One gloved hand turns a water valve, itself at -10 to 130 °C, by this lever, up to 50 N·m, also against its end stops; its reach is 180 mm at most. Heights count from its lower edge, x from the stem: a ribbed steel core 19 mm across sits on the axis from z = -22 to 6; below lies a fixed 80 mm bowl, rim at -0.5, floor at -9.5, pierced round the core by a 24.7 mm hole that is free down to -24.5, with two stops 137° apart at radius 29.2 to 33.7, opposite the arm. A trigger 21.2 mm wide rocks 6° on a 4 mm pin at x = 57, z = 25.2, with teeth at radius 33.7 to 36.3, a 9 mm spring under it at x = 90, and a 6 mm padlock shackle at x = 141 to block it; a cover hooked at x = -21 and screwed at x = 45.5 closes the top. Yearly need 20,000, used outdoors.

Glass-filled polyamide moulded round the steel core gives dome, arm and all seats in one shot, and stays cooler to the hand than metal.

The 80 mm dome covers the teeth and stops, so fingers cannot get in. The arm is 162 mm long, 27 mm wide and rises 7° away from the pipe. Its 22 mm channel takes the trigger and leaves 2.5 mm walls. Such an open trough twists easily, so crossed ribs 2 to 2.5 mm thick brace its floor.

A lug under the dome, 47° long at the stops and about 5.2 mm thick, meets the stops with 1.6 kN. Above the bowl it widens in R4 haunches to the dome's ribs, which tie it to the hub.

The underside is rounded with ten shallow grooves for grip. The lower half of a 7 mm padlock hole lies in the arm, and a pointer opposite the arm shows the setting.

The part in build123d (millimetres):

```python
"""Lever."""

from math import cos, radians, sin, tan
from build123d import *

FLANGE_Z = 142
STEM_BORE = 14
SQUARE = 11
SQUARE_PLAY = 0.06
STEM_PROUD = 12
KEYED_CORNER = 5.7
WALL, DECK, CORNER, DRAFT, FINE_DRAFT = 2.7, 3, 0.8, 1, 0.6
DOME_R = 40
SEAM_Z = 163.5
TOOTH_R = 36.3
LUG_R, LUG_ANGLE, LUG_TOP, HAUNCH_ANGLE, HAUNCH_Z, HAUNCH_ROUND = (28, 33.7), 48, 18, 92, 3.5, 4
LENGTH, ARM_W, CHANNEL_W, TIP_WALL, RISE, LEDGE_Z = 162, 27, 22, 5.7, 7, 24.5
SKIRT, SHELF, CONE = (38.5, 7.5), (33.5, 9.5), (26, 29)
ROOT_X, ROOT_Z, GRIP_DEEP, GRIP_R, GRIP_AXIS = 82, 13, 10.5, 13.7, 3
RIB_X, RIB_PITCH, RIBS, RIB_DEEP = 91, 6.2, 10, 0.9
LOCK_X = 141
LOCK_D = 7
NOSE_R = 28
BLANK_AT, BLANK_D = (-14.5, -14.7), 6.5
SNAP_X, SNAP_Y, SNAP_Z, SNAP_T, SNAP_W, BARB, SNAP_PLAY = -21, 5.5, 8, 1.3, 4, 1, 0.15  # two hooks hold the cover's nose down
LEVER_HUB = 24.5
HUB_L = 23.5
SHELL = 2.3
COVER_SUNK = 1.2
LEG_DEEP = 6.5
WINDOW_X = 21.5
CHEEK_Y = 3.9
INSERT_D, INSERT_Z, INSERT_RIBS, INSERT_RIB, DOME_RIBS, DOME_RIB = 19, (-22, 6), 12, (1, 2.2), 5, 1.8
PIVOT_X = 57
PIVOT_Z = 25.2
PIN_D = 4
BOSS_X = 45.5
BOSS_Z = 14
BOSS_NEST = 1.5
SPRING_X = 90
SPRING_Z = 19.6
SPRING_D = 9
WIRE = 1
BRACE_X, BRACE_Y, BRACE_PITCH, BRACES, BRACE_T = (60, 71), 6.5, 19, 4, 2.6  # crossed ribs in the arm


def slope(angle):
    return tan(radians(angle))


def polar(r, angle):
    return r * cos(radians(angle)), r * sin(radians(angle))


def ledge(x, below=0):
    """A point (x, z) on the arm's upper edge, or so far below it."""
    return x, LEDGE_Z + x * slope(RISE) - below


def arm_plane(below=0):
    return Plane((0, 0, LEDGE_Z - below), x_dir=(1, 0, slope(RISE)), z_dir=(-slope(RISE), 0, 1))


SOCKET_TOP = FLANGE_Z + STEM_PROUD - SEAM_Z
PIVOT = Axis((PIVOT_X, 0, PIVOT_Z), (0, 1, 0))
ARM_BOTTOM = [(-60, 0), (DOME_R, 0), (ROOT_X, ROOT_Z), ledge(ROOT_X + 3.5, GRIP_DEEP), ledge(200, GRIP_DEEP)]


def turned(*points):
    """A solid of revolution about z, from (r, z) points."""
    with BuildPart() as part:
        with BuildSketch(Plane.XZ):
            Polygon(*points, align=None)
        revolve(axis=Axis.Z)
    return part.part


def peg(d, z0, z1, draft=DRAFT):
    """A round peg or core pin that is d across at z0 and narrows toward z1."""
    return turned((0, z0), (d / 2, z0), (d / 2 - abs(z1 - z0) * slope(draft), z1), (0, z1))


def boss(d, z0, z1):
    """A peg that stands on a face at z0, with a fillet at its foot."""
    way = 1 if z1 > z0 else -1
    with BuildPart() as part:
        add([peg(d, z0, z1), peg(d + 2 * CORNER + 0.2, z0, z0 - 0.5 * way, 0)])
        fillet([e for e in part.edges().filter_by(GeomType.CIRCLE) if abs(e.radius - d / 2) < 1e-4], CORNER)
    return part.part


def above(points, z=100):
    """All that lies between a side view of (x, z) points and the height z."""
    with BuildPart() as part:
        with BuildSketch(Plane.XZ):
            Polygon(*points, (points[-1][0], z), (points[0][0], z), align=None)
        extrude(amount=100, both=True)
    return part.part


def arc_wall(radii, angle, z0, z1):
    """A piece of ring wall, centred on +x, that has its size at z0 and narrows toward z1."""
    with BuildPart() as part:
        with BuildSketch(Plane.XY.offset(z0)):
            Circle(radii[1])
            Circle(radii[0], mode=Mode.SUBTRACT)
            Polygon((0, 0), polar(99, -angle / 2), (99, 0), polar(99, angle / 2), align=None, mode=Mode.INTERSECT)
        extrude(amount=z1 - z0, taper=FINE_DRAFT)
    return part.part


def blend(pair, radius):
    """Two solids as one, with a fillet where they meet."""
    whole = pair[0] + pair[1]
    return whole.fillet(radius, new_edges(*pair, combined=whole))


def keyed_square(play):
    """The stem's square with its cut corner, `play` wider than the standard."""
    with BuildSketch() as square:
        Rectangle(SQUARE + play, SQUARE + play)
        with PolarLocations(KEYED_CORNER + play, 1, start_angle=45):
            Rectangle(SQUARE, SQUARE, align=(Align.MIN, Align.CENTER), mode=Mode.SUBTRACT)
    return square.sketch


def bar(x0, x1, width, top, bottom, lean):
    """A round-ended bar along the arm, from `top` to `bottom` under the ledge. It is `width` wide at the ledge and widens downward by `lean`."""
    u0, u1 = x0 / cos(radians(RISE)), x1 / cos(radians(RISE))
    with BuildPart() as part:
        for below in (top, bottom):
            with BuildSketch(arm_plane(below)):
                with Locations(((u0 + u1) / 2, 0)):
                    SlotCenterToCenter(u1 - u0 - width, width + 2 * below * slope(lean))
        loft(ruled=True)
    return part.part


def under_ledge(below):
    return above([ledge(-60, below), ledge(200, below)], -50)


def grip(radius, ribs=0):
    """The rounded underside of the handle, with its ribs."""
    start, end = ROOT_X - (2 if ribs else 4), LENGTH / cos(radians(RISE)) - ARM_W / 2 - (0 if ribs else TIP_WALL - 3)
    with BuildPart() as part:
        with BuildSketch():
            with Locations((end, 0)):
                Rectangle(end - start, 2 * radius, align=(Align.MAX, Align.CENTER))
                Circle(radius)
            for k in range(ribs):
                with Locations((RIB_X + RIB_PITCH * k, radius + 2.5 - RIB_DEEP)):
                    Circle(2.5, mode=Mode.SUBTRACT)
            split(bisect_by=Plane.XZ, keep=Keep.BOTTOM)
        revolve(axis=Axis.X)
    return (arm_plane(GRIP_DEEP) * Pos(0, 0, GRIP_AXIS) * Rot(90, 0, 0) * part.part) & under_ledge(GRIP_DEEP)


def cheeks():
    """Two walls that hold the pivot pin."""
    with BuildPart() as part:
        with BuildSketch():
            with Locations((BOSS_X + 4, CHEEK_Y), (BOSS_X + 4, -CHEEK_Y)):
                Rectangle(PIVOT_X + 1 - BOSS_X, 3.2, align=(Align.MIN, Align.CENTER))
        extrude(amount=PIVOT_Z + 4.6, taper=FINE_DRAFT)
    return part.part


def braces(channel):
    """Crossed ribs on the channel's floor, from the cheeks round the spring to the tip. They keep the open arm from twisting."""
    corners = [(BRACE_X[0], CHEEK_Y), (BRACE_X[1], -BRACE_Y), *[(SPRING_X + k * BRACE_PITCH, (-1) ** k * BRACE_PITCH / 2) for k in range(BRACES)]]
    walls = [cheeks()]
    for start, end in zip(corners, corners[1:]):
        with BuildPart() as rib:
            with BuildSketch(Plane.XY.offset(DECK)):
                SlotArc(Edge.make_line(start, end), BRACE_T)
            extrude(amount=ledge(LENGTH)[1], taper=FINE_DRAFT)
        walls += [rib.part, rib.part.mirror(Plane.XZ)]
    trough = channel & under_ledge(GRIP_DEEP)
    pockets = trough - walls
    roots = [e for e in new_edges(trough, *walls, combined=pockets) if arm_plane(GRIP_DEEP).to_local_coords(e @ 0.5).Z < -1e-3]
    return trough - [pocket.fillet(CORNER, [e for e in pocket.edges() if e in roots]) for pocket in pockets.solids()]


def stop_lug():
    """Meets the end stops, opposite the arm. Above the bowl it widens into haunches that reach the dome's next ribs."""
    low = -LEG_DEEP - 0.4
    with BuildPart() as side:  # the room for a stop
        with BuildSketch(Plane.YZ) as outline:
            Polygon(*[((z - LUG_TOP) * slope(FINE_DRAFT), z) for z in (HAUNCH_Z, low)], (DOME_R, low), (DOME_R, HAUNCH_Z), align=None)
            fillet(outline.vertices().group_by(Axis.Y)[-1].sort_by(Axis.X)[0], HAUNCH_ROUND)
        extrude(amount=DOME_R, dir=(1, 0, 0))
    room = Rot(0, 0, LUG_ANGLE / 2) * side.part
    return Rot(0, 0, 180) * (arc_wall(LUG_R, HAUNCH_ANGLE, LUG_TOP, low) - [room, room.mirror(Plane.XZ)])


def pin_hole():
    """Through the far wall and both cheeks, tight on the pin."""
    return Pos(PIVOT.position) * Rot(-90, 0, 0) * peg(PIN_D - 0.03, -CHEEK_Y - 2, 99, 0)


def snap_windows():
    """Two tapered openings in the dome's top, down past the rib under which the cover's hooks catch."""
    with BuildPart() as windows:
        with BuildSketch(Plane.XY.offset(SNAP_Z - 1)):
            with Locations((SNAP_X - SNAP_PLAY, SNAP_Y), (SNAP_X - SNAP_PLAY, -SNAP_Y)):
                Rectangle(SNAP_T + BARB + 0.4, SNAP_W + 0.6, align=(Align.MIN, Align.CENTER))
        extrude(amount=LEDGE_Z - SNAP_Z, taper=-3)
    return windows.part


def spring_seat(z, way):
    """A pad with a hollow peg that enters the spring."""
    with BuildPart() as seat:
        add([peg(SPRING_D + 0.6, z - 2.4 * way, z, 3), peg(SPRING_D - 2 * WIRE - 0.4, z, z + 3 * way, 3)])
        add(peg(3.8, z + 3 * way, z - 1.2 * way, 3), mode=Mode.SUBTRACT)
    return Pos(SPRING_X, 0, 0) * seat.part


def make_hub_insert():
    """Moulded into the lever's hub and ribbed outside. The lever screw draws the floor of its socket onto the stem's end."""
    low, high = INSERT_Z
    with BuildPart() as insert:
        with BuildSketch(Plane.XY.offset(low)):
            Circle(INSERT_D / 2)
            with PolarLocations(INSERT_D / 2, INSERT_RIBS, start_angle=45):
                RectangleRounded(2 * INSERT_RIB[0], INSERT_RIB[1], 0.3)
            Circle(2.75, mode=Mode.SUBTRACT)
        extrude(amount=high - low)
        with BuildSketch(Plane.XY.offset(low)):
            add(keyed_square(SQUARE_PLAY))
            Circle(STEM_BORE / 2 + 0.1, mode=Mode.INTERSECT)
        extrude(amount=SOCKET_TOP - low, mode=Mode.SUBTRACT)
    return insert.part


with BuildPart() as dome:
    with BuildSketch(Plane.XZ):
        with BuildLine():
            RadiusArc(SKIRT, (DOME_R, 0), 22)
            RadiusArc(CONE, SHELF, 70)
            Line(SKIRT, SHELF)
            Polyline(CONE, (0, CONE[1]), (0, 0), (DOME_R, 0))
        make_face()
    revolve(axis=Axis.Z)
    add(under_ledge(0), mode=Mode.INTERSECT)
    fillet([e for e in dome.edges() if e.is_closed and 1 < e.center().Z < SHELF[1] + 1], 1)
with BuildPart() as arm:
    add(bar(0, LENGTH, ARM_W, 0, 35, DRAFT))
    add(above(ARM_BOTTOM), mode=Mode.INTERSECT)
with BuildPart() as hollow:  # under the dome
    add(turned((0, 0), (DOME_R - WALL, 0), (SKIRT[0] - 2.4, SKIRT[1] - 2), (SHELF[0] - 2.1, SHELF[1] - 2), (CONE[0] - 2, CONE[1] - 1), (0, CONE[1] - 1)))
    add(under_ledge(COVER_SUNK + SHELL), mode=Mode.INTERSECT)
    add(bar(-ARM_W / 2, 70, ARM_W, 0, 35, -FINE_DRAFT), mode=Mode.SUBTRACT)
    fillet([e for e in hollow.edges() if min(v.Z for v in e.vertices()) > SHELF[1]], CORNER)
with BuildPart() as ribs:  # they tie dome and lug to the hub, and back the window's sides
    with BuildSketch():
        with PolarLocations(DOME_R / 2 + 6, DOME_RIBS, 90, 180, endpoint=True):
            Rectangle(DOME_R - 12, DOME_RIB)
        with Locations((WINDOW_X, 0)):
            Rectangle(DOME_RIB, 2 * DOME_R)
            Rectangle(DOME_R - 10, ARM_W + 2.4)
    extrude(amount=CONE[1], taper=-FINE_DRAFT)
    add(above([ledge(-60, COVER_SUNK + SHELL), ledge(60, COVER_SUNK + SHELL)]))  # the dome's top, into which they blend
    fillet([e for e in ribs.edges(Select.NEW) if e.center().length < 50], SHELL / 2)
    with BuildSketch(Plane.XY.offset(SNAP_Z)):  # the cover's hooks catch under this one
        with Locations((SNAP_X, 0)):
            Rectangle(SHELL, 2 * (SNAP_Y + SNAP_W), align=(Align.MAX, Align.CENTER))
    extrude(amount=CONE[1] - SNAP_Z, taper=-FINE_DRAFT)
with BuildPart() as channel:
    add(bar(-CHANNEL_W / 2, LENGTH - TIP_WALL, CHANNEL_W, -1, 40, -DRAFT))
    floor = [(-60, DECK), (DOME_R - 0.5, DECK), (ROOT_X - 2.2, ROOT_Z + 2.3), ledge(ROOT_X + 0.6, GRIP_DEEP), ledge(200, GRIP_DEEP)]
    window = turned((0, -1), (TOOTH_R + 0.2, -1), (TOOTH_R + 0.26, DECK + 1), (0, DECK + 1)) & above([(WINDOW_X, DECK + 1), (WINDOW_X + 0.3, -1), (DOME_R, -1)])
    add(above(floor) + window, mode=Mode.INTERSECT)
    add(grip(GRIP_R - 3.7))
    add(braces(channel.part), mode=Mode.SUBTRACT)
    seat = above([ledge(-DOME_R, COVER_SUNK), ledge(0, COVER_SUNK)]) & peg(2 * NOSE_R + 0.4, SNAP_Z, CONE[1], -FINE_DRAFT)  # takes the cover's nose
    add(seat & bar(-50, 30, CHANNEL_W, -1, 40, -DRAFT))
with BuildPart() as lever:
    add(blend([dome.part, arm.part], CORNER))
    fillet(lever.faces().filter_by(arm_plane()).sort_by(Axis.Z)[-1].edges(), 1)
    add(grip(GRIP_R, RIBS))
    add([hollow.part - ribs.part, channel.part], mode=Mode.SUBTRACT)
    add([boss(LEVER_HUB, 0, -HUB_L), peg(LEVER_HUB, DECK, INSERT_Z[1] + 2), spring_seat(SPRING_Z, 1)])
    add((cheeks() + Pos(BOSS_X, 0) * peg(12, 0, BOSS_Z + BOSS_NEST)) & above(floor))
    add(stop_lug() & (hollow.part + peg(2 * DOME_R, 0, -HUB_L)))
    add(make_hub_insert() + peg(INSERT_D - 2.5, -HUB_L, INSERT_Z[1] + 2, 0), mode=Mode.SUBTRACT)
    add([pin_hole(), snap_windows()], mode=Mode.SUBTRACT)
    with Locations((BOSS_X, 0)):  # boss for the cover screw; the cover's boss nests in it, which keeps the hooks in their catch
        add([peg(7.6, 0, BOSS_Z - DECK), peg(4, BOSS_Z - DECK, BOSS_Z), peg(7.2, BOSS_Z + BOSS_NEST, BOSS_Z)], mode=Mode.SUBTRACT)
    with Locations((LOCK_X, 0, ledge(LOCK_X)[1] + 0.5)):  # lower half of the padlock hole
        Cylinder(LOCK_D / 2, 2 * ARM_W, rotation=(90, 0, 0), mode=Mode.SUBTRACT)
    with BuildSketch():  # pointer
        Polygon((-DOME_R + 1, -2.5), (-DOME_R + 1, 2.5), (-DOME_R - 1.2, 0), align=None)
    with BuildSketch(Plane.XY.offset(SKIRT[1] - 1)):
        Polygon((-SKIRT[0] + 0.5, -0.5), (-SKIRT[0] + 0.5, 0.5), (-SKIRT[0] - 0.6, 0), align=None)
    loft()
    with BuildSketch(arm_plane(0.5)):  # blank for a thermometer's stem
        with Locations(BLANK_AT):
            Circle(BLANK_D / 2)
    extrude(amount=1.1, taper=15)

result = lever.part
```
